The moving stem carries the lower contact of a vacuum bottle and slides 10 mm down to open it. It takes 600 A, or 12.5 kA for 1 s, and is pressed shut with 1,220 N. Order size: 1,800 a year.

Heights with the contacts closed, from the face where they meet:

- Contact: 22 mm round seat, at -6.
- Bellows shield: a disc with a 22 mm hole, top face at -51, pushed on from below. The bellows hangs from it with air inside and vacuum outside, so air pressure pushes shield and stem up with about 113 N together.
- Plastic guide, fixed to the bottle: from -84 to -111. It must also stop the stem from turning, as a twist would ruin the bellows.
- Current braid: a 24 mm high collar for a 22 mm stem, swaged on from -140 to -116, over a threaded mandrel that keeps the stem's thread open.
- Drive rod: its shoulder bears at -140, and its M10 stud reaches 25 mm up.

All brazing is done in a vacuum furnace.

A plain 22 mm bar does most of this job: it fits contact, shield and braid at one diameter. I turn it from oxygen-free copper, which carries the current and suits vacuum brazing. It is 134 mm long.

- **Collar:** 30 mm across and 5 high, with its underside at -51. The shield is pushed up against it, and the air pressure in the bellows presses the same way, so the braze isn't pulled apart.
- **Flat:** 1.5 mm is milled off one side, from the lower end up to -66. The guide holds the stem by it when the drive rod is screwed in. With the contacts open it ends at -76, still 8 mm above the guide.
- **Thread:** M10, 30 mm deep. The long engagement makes up for copper left soft by brazing, and 5 mm stay free beyond the stud.
- **Section:** beside flat and thread about 290 mm² remain. That is 600/290 = 2.1 A/mm² and 1,220/290 = 4 MPa.

The part in build123d (millimetres):

```python
"""Moving stem."""

from build123d import *

CONTACT_Z = 1152
CONTACT_T = 8
STEM_D = 22
STEM_THREAD = 25
CAN_T = 1
BELLOWS_TOP = 1100
STEM_FLAT = 1.5
INSULATOR_Z = (872, 1000)
STUD_HEAD = 12
STEM_END = INSULATOR_Z[1] + STUD_HEAD
O = (0, 0)
CUT = Mode.SUBTRACT


def front(y):
    """The plane of x and z at y; it extrudes toward -y."""
    return Plane.XZ.offset(-y)


def across(axis, at):
    return {"x": Plane.YZ.offset(at), "y": front(at), "z": Plane.XY.offset(at)}[axis]


def run(section, axis, start, end, mode=Mode.ADD):
    """Extrudes a section along an axis; it is drawn in the other two, in the order x, y, z."""
    extrude(across(axis, start) * section, amount=end - start, dir=[float(axis == a) for a in "xyz"], mode=mode)


def boss(d, axis, start, end, places=(O,), mode=Mode.ADD):
    with BuildSketch() as circles:
        with Locations(*places):
            Circle(d / 2)
    run(circles.sketch, axis, start, end, mode)


def holes(d, axis, start, end, places=(O,)):
    boss(d, axis, start, end, places, CUT)


def block(x, y, z, mode=Mode.ADD):
    """A box between two values on each axis; one number is a size about the origin."""
    spans = [sorted(s) if isinstance(s, tuple) else (-s / 2, s / 2) for s in (x, y, z)]
    with Locations(tuple(s[0] for s in spans)):
        Box(*(s[1] - s[0] for s in spans), align=Align.MIN, mode=mode)


collar, end = BELLOWS_TOP + CAN_T - CONTACT_Z, STEM_END - CONTACT_Z
with BuildPart() as part:
    boss(STEM_D, "z", end, 2 - CONTACT_T)
    boss(30, "z", collar, collar + 5)
    block((STEM_D / 2 - STEM_FLAT, STEM_D), STEM_D, (end, collar - 15), CUT)  # the guide holds it by this flat, so the bellows isn't twisted
    holes(10, "z", end, end + STEM_THREAD + 5)  # long, as brazing leaves the copper soft

result = part.part
```
